An aluminium pump rotor sits on a 22 mm steel shaft with only 0.02 mm of interference, which an 80 K rise removes, so a part is needed that keeps the rotor's tubular nose tight on the shaft at 48,000 rpm and, for short spells, at 120 °C. The nose is 28.05 mm across with a 3 mm wall, and runs 23 mm up from its free end to a roof, which it meets in a 2 mm radius. Fixed screw heads stand 22.25 mm from the axis and reach 0.65 mm above the nose's free end; the part works in vacuum, and the yearly need is 1,500.

A plain steel ring, shrunk over the nose, does this without screws that would upset the balance. Aluminium expands more than steel, so the nose presses harder into the ring as it warms, instead of leaving the shaft.

- **Bore:** 28 mm, or 0.05 mm tight. At 300 °C it opens by 28 × 11 × 10⁻⁶ × 280 = 0.086 mm, enough to slip on. The leading 1 mm is opened by 0.3 mm a side to find the nose.
- **Length:** 21 mm covers all the straight part of the nose and stops where the root radius begins.
- **Outside:** 40 mm gives a stiff 6 mm wall and passes the screw heads by 2.25 mm.
- **Material:** turned from aged 17-4PH bar. If the nose did not give at all, the fit would stretch the ring to 0.05 / 28 × 196,000 = 350 MPa, and 100 K of heat would add 235 MPa. Yield is about 860 MPa, which leaves room for the spin.

The part in CadQuery (millimetres):

```python
"""Shrink ring."""

import cadquery as cq

NOSE_R = 14
HOOP_R = 20
HOOP_H = 21


HOOP = (HOOP_R, NOSE_R, HOOP_H)


def hoop_mouth(inner, height):
    return [(inner + 0.3, height), (inner, height - 1)]


def make_hoop(outer, inner, height):
    """A ring that is shrunk on, lead-in first."""
    return (
        cq.Workplane("XZ")
        .polyline([(inner, 0), (outer, 0), (outer, height), *hoop_mouth(inner, height)])
        .close()
        .revolve(360, (0, 0, 0), (0, 1, 0))
    )


result = make_hoop(*HOOP)
```
